Needed: 20 small spacers a year for a flat motor. Each sits between a bearing's fixed inner ring and the housing's end wall, and squares the spindle that is clamped through it.

- Datum: the upper face of the bearing's inner ring, 10.6 mm across.
- End wall, aluminium: flat, 4 mm above the datum, with an 8 mm hole in the middle. A hole for leads begins 15.5 mm from the axis.
- Spindle: 7.99 mm, passing through.
- Spinning round it: a snap ring with a 13.3 mm opening, and a rotor rim from 16 to 22 mm across that rises 2.5 mm above the datum.
- Load: the clamping force of an M4 screw, and any tilt of the rotor.

The two ends want different widths. Against the bearing the spacer may touch the inner ring only, so its lower part is 10.4 mm across. That also leaves 1.4 mm to the snap ring.

Against the wall it should be wide, because this seat keeps the spindle square. Above the rotor's rim it opens into an 18 mm flange, 1 mm thick. Inside its broken edge the flange has about 186 mm² on the aluminium, where the narrow sleeve, with the same broken edge, would have 24. It starts 3 mm up, 0.5 mm clear of the rim.

The bore is 8.1 mm, loose on the spindle, so that the flat faces do the aligning. Turned from stainless 303, the piece is 4 mm long in all.

CAD program (build123d, mm):

```python
"""Spindle foot. The datum, the upper face of the bearing's inner ring, lies at z = 39.5, and the end wall at z = 43.5."""

from build123d import *

EDGE = 0.3  # broken edges and lead-ins of turned pieces
TIGHT = 0.01  # comes off the seat of a bearing that is pressed in
GEAR = dict(od=70, w=6, pcd=62, n=12, length=14, pd=50.8, boss=32, boss_t=2, bore=16, bpcd=24, bolts=8, screw=4, cam=5.2, hub=15, hub_l=4, shaft=8)  # short cup, size 20
CUP_Z = 11.5
SPLINE_TOP = CUP_Z + GEAR["length"]
GENERATOR_Z = SPLINE_TOP - GEAR["cam"] - GEAR["hub_l"]
STATOR_Z = 30.5
ROTOR_BORE = 22
ROTOR_OVER = 1
ROTOR_BEARING = (8, 16, 5)
ROTOR_BEARING_Z = 29.5
SNAP_LIP = 2.5
SNAP_Z = ROTOR_BEARING_Z + 2 * ROTOR_BEARING[2]
BELL_FLOOR = 43.5
BELL_TOP = 46.5


def broken(profile):
    """A turned piece's (diameter, z) corners, outside first with z rising, as (r, z) with the outer corners chamfered. A third figure is that corner's own chamfer."""
    corners, points = [Vector(p[0] / 2, p[1]) for p in profile], []
    for k, here in enumerate(corners):
        come, go = (here - corners[k - 1]).normalized(), (corners[(k + 1) % len(corners)] - here).normalized()
        size = profile[k][2] if len(profile[k]) > 2 else EDGE
        points += [here - come * size, here + go * size] if size and here.X and come.cross(go).Z > 0.99 else [here]
    return [(p.X, p.Y) for p in points]


def half_section(profile):
    with BuildSketch(Plane.XZ) as sketch:
        Polygon(*broken(profile), align=None)
    return sketch.sketch


def rotor_profiles():
    """Rotor shaft, the fixed spindle that it turns on, and the spindle's foot"""
    (journal, outside, _), nose, top, magnets = ROTOR_BEARING, GENERATOR_Z + 0.3, SNAP_Z, STATOR_Z - ROTOR_OVER
    shaft = [(0, nose), (GEAR["shaft"] - 0.01, nose), (GEAR["shaft"] - 0.01, SPLINE_TOP), (ROTOR_BORE + 2, SPLINE_TOP), (ROTOR_BORE + 2, magnets, 0), (ROTOR_BORE - 0.04, magnets),
             (ROTOR_BORE - 0.04, top + SNAP_LIP), (outside - TIGHT, top + SNAP_LIP), (outside - TIGHT, ROTOR_BEARING_Z), (14, ROTOR_BEARING_Z, 0), (14, ROTOR_BEARING_Z - 2), (0, ROTOR_BEARING_Z - 2)]
    spindle = [(0, ROTOR_BEARING_Z - 1.5), (10.4, ROTOR_BEARING_Z - 1.5), (10.4, ROTOR_BEARING_Z), (journal - 0.01, ROTOR_BEARING_Z), (journal - 0.01, BELL_TOP - 0.4), (0, BELL_TOP - 0.4)]
    foot = [(journal + 0.1, top, 0), (10.4, top, 0), (10.4, top + SNAP_LIP + 0.5), (18, top + SNAP_LIP + 0.5), (18, BELL_FLOOR), (journal + 0.1, BELL_FLOOR, 0)]
    return shaft, spindle, foot


ROTOR_SHAFT, MOTOR_SPINDLE, SPINDLE_FOOT = rotor_profiles()

with BuildPart() as foot:
    revolve(half_section(SPINDLE_FOOT))

result = foot.part
```
